Three of these stand between a brake's magnet body and its fixed plate, on an 85 mm circle. They set the brake's opening gap, and the armature slides along them, held against turning.

Between the two faces lie the armature, 6.0 mm thick, and the lined disc, 5.5 mm. The gap left over must be 0.2 mm, and all three finished sizes together may move it by only 0.04 mm. An M4 screw runs through each spacer and clamps it between plate and body. The armature has a notch 8.3 mm wide for each spacer and must never bind in it.

When the brake holds 20 N m, armature and fixed plate each take half of it and push sideways on the three spacers. The coil's magnetic field surrounds them. It is dry inside. We use 36,000 a year.

The length follows at once: 6.0 + 5.5 + 0.2 = 11.7 mm. Turning alone is not a safe way to hold a size that sets the gap, so the spacer is turned and drilled on the bar, parted off, and its ends are ground.

It is 8 mm across, which leaves 0.15 mm on each side in the armature's notch. The bore is 4.1 mm, much closer than a normal M4 clearance hole. With a 4.5 mm hole the spacer could be clamped 0.25 mm off centre and jam the armature; with 4.1 mm it can shift by only 0.05 mm.

The side load is 20 / (3 × 0.0425) = 157 N each, which is little for a clamped sleeve this thick. I choose 303 stainless because it cuts freely and is barely magnetic, so little of the coil's flux strays along the sleeve past the armature. The edges are broken by 0.2 mm, so that no burr lifts the plate.

CAD program (FreeCAD, mm):

```python
"""Brake spacer. Its close bore centres it on its screw, so that it cannot be clamped against the armature."""

import FreeCAD as App
import Part
from FreeCAD import Vector

BRAKE_GAP = 0.2
ARMATURE_T = 6
LINED_T = 5.5
SPACER_D = 8
SPACER_BORE = 4.1
SPACER_EDGE = 0.2
SPACER_L = round(BRAKE_GAP + ARMATURE_T + LINED_T, 2)


def section(points):
    """A half section through (radius, z), to be revolved about z."""
    corners = [Vector(r, 0, z) for r, z in points]
    return Part.Face(Part.makePolygon(corners + corners[:1]))


def ring(bore, diameter, length, edge):
    """The half section of a plain ring, its edges broken."""
    a, b = bore / 2, diameter / 2
    return section([(a + edge, 0), (b - edge, 0), (b, edge), (b, length - edge), (b - edge, length), (a + edge, length), (a, length - edge), (a, edge)])


spacer = ring(SPACER_BORE, SPACER_D, SPACER_L, SPACER_EDGE).revolve(Vector(0, 0, 0), Vector(0, 0, 1), 360)

result = spacer
Part.show(result)
```
